Eight electrical lines cross from robot to tool through this module, which houses a 1 mm circuit board, a 2 × 4 contact block and an M8 × 0.5 connector shell, and must reach IP54 once coupled. From the mating face (Z 0) and the supporting flat (X 0), the contacts centre on X 10.3 and need the board's upper side at Z -4.6, with 0.6 mm of solder tails below; the board is 12.6 mm wide from X 6.4, with a round end of 6.8 mm radius about the connector's axis at X 16.2. A rubber lip on the robot side, 21 mm across at its tip and centred on X 14.3, stands 2.2 mm proud. The flat has T-pockets at Y ±7.5, open at the mating face, 6 mm wide for 2 mm, then 8.3 mm wide to 4.2 mm, rounded about Z -3 with a 2.5 mm catch hole; 800 are needed a year.

Board and contacts enter from the mating face, so one milled well holds both. A ledge 1 mm wide at Z -5.6 carries the board, and the walls leave it 0.2 mm all round. Below the ledge the well goes to 7 mm, which clears the solder tails by 0.8 mm. The remaining 3 mm of floor gives the connector six turns of M8 × 0.5.

The rubber lip meets a dish 23 mm across and 1.2 mm deep, which folds it down by 1 mm. The well stays within 9.2 mm of the dish's centre, so the lip's tip, 10.5 mm out, seals on metal and not on potting resin.

The block measures 27 × 25.5 × 10 mm and leaves about 1.2 mm of wall round the dish's floor. I mill it from 7075-T6 with its two T-studs in one piece, and anodise it. Each stud is bored for a pressed-in ball plunger, so the module clicks in by hand.

The part in build123d (millimetres):

```python
"""Tool electric housing."""

from math import radians, tan
from build123d import *

EDGE_R = 1
BREAK = 0.4
REAM_STOCK, REAM_RUN = 0.2, 0.6
MODULE_W, MODULE_CORNER_R = 25.5, 4
STUD_PITCH, STUD_Z = 15, -3
SEAT_NECK_W, SEAT_HEAD_W, SEAT_LIP, SEAT_DEPTH = 6, 8.3, 2, 4.2
STUD_PLAY = 0.05
PLUNGER_D = 4
PLUNGER_L = 5
PLUNGER_COLLAR = (4.6, 1)
PLUNGER_SINK_D = 4.7
ELECTRIC_L, ELECTRIC_T = 27, 10
SEAL_X = 14.3
DISH_D, DISH_DEPTH = 23, 1.2
PLUG_X, PLUG_THREAD = 16.2, 8
WELL_D, WELL_X, WELL_W, WELL_R = 14, 6.2, 13, 3
WELL_DEPTH = 7
BOARD_Z = -5.6
BOARD_LEDGE = 1
OUTWARD = (Align.MIN, Align.CENTER)
ABOVE = (Align.CENTER, Align.MIN)


def pair(x, y):
    return [(x, y), (x, -y)]


def drilled(at, along, *steps, point=140, mouth=0):
    """The room of a hole: (diameter, depth) steps, the drill's point and a chamfered mouth."""
    first = steps[0][0] / 2
    outline, depth = [(0, 0), (first + mouth, 0)] if mouth else [(0, 0)], mouth
    for d, to in steps:
        outline += [(d / 2, depth), (d / 2, to)]
        depth = to
    outline.append((0, depth + steps[-1][0] / 2 / tan(radians(point / 2))))
    with BuildPart() as hole:
        with BuildSketch(Plane.XZ):
            Polygon(*outline, align=None)
        revolve(axis=Axis.Z)
    return Plane(at, z_dir=along).location * hole.part


def edges_at(builder, z):
    return builder.edges().filter_by(Plane.XY).filter_by_position(Axis.Z, z - 0.001, z + 0.001)


def stud_outline(width):
    """Two U shapes across y and z that run out at the mating face."""
    with BuildSketch() as studs:
        with Locations((STUD_PITCH / 2, 0), (-STUD_PITCH / 2, 0)):
            SlotCenterToCenter(-2 * STUD_Z, width, rotation=90)
        Rectangle(2 * MODULE_W, MODULE_W, align=ABOVE, mode=Mode.SUBTRACT)
    return studs.sketch


def module_outline(length):
    with BuildSketch() as outline:
        Rectangle(length, MODULE_W, align=OUTWARD)
        fillet(outline.vertices().group_by(Axis.X)[-1], MODULE_CORNER_R)
    return outline.sketch


def module_blank(length, thickness):
    """A block with two T-studs, bored for the click plungers."""
    with BuildPart() as blank:
        extrude(module_outline(length), amount=-thickness)
        fillet((edges_at(blank, 0) + edges_at(blank, -thickness)).filter_by(lambda e: e.center().X > EDGE_R), EDGE_R)
        for width, start, end in ((SEAT_NECK_W, 0, SEAT_LIP + STUD_PLAY), (SEAT_HEAD_W, SEAT_LIP + STUD_PLAY, SEAT_DEPTH - STUD_PLAY)):
            with BuildSketch(Plane.YZ.offset(-start)):
                add(stud_outline(width - 2 * STUD_PLAY))
            extrude(amount=start - end)
        for x, y in pair(STUD_PLAY - SEAT_DEPTH, STUD_PITCH / 2):
            steps = (PLUNGER_SINK_D, PLUNGER_COLLAR[1]), (PLUNGER_D, PLUNGER_L), (PLUNGER_D - REAM_STOCK, PLUNGER_L + REAM_RUN)
            add(drilled((x, y, STUD_Z), (1, 0, 0), *steps), mode=Mode.SUBTRACT)
    return blank.part


def well_outline(gap=0):
    """The potted room for contacts and board. Its walls and ledge locate the board."""
    with BuildSketch() as well:
        with Locations((WELL_X + gap, 0)):
            Rectangle(PLUG_X - WELL_X - gap, WELL_W - 2 * gap, align=OUTWARD)
        fillet(well.vertices().group_by(Axis.X)[0], WELL_R - gap)
        with Locations((PLUG_X, 0)):
            Circle(WELL_D / 2 - gap)
    return well.sketch


seat_d = DISH_D
seat_depth = DISH_DEPTH

with BuildPart() as housing:
    add(module_blank(ELECTRIC_L, ELECTRIC_T))
    add(drilled((SEAL_X, 0, 0), (0, 0, -1), (seat_d, seat_depth), point=180, mouth=BREAK), mode=Mode.SUBTRACT)
    extrude(well_outline(), amount=BOARD_Z, mode=Mode.SUBTRACT)
    extrude(well_outline(BOARD_LEDGE), amount=-WELL_DEPTH, mode=Mode.SUBTRACT)
    with Locations((PLUG_X, 0)):
        Hole(PLUG_THREAD / 2)

result = housing.part
```
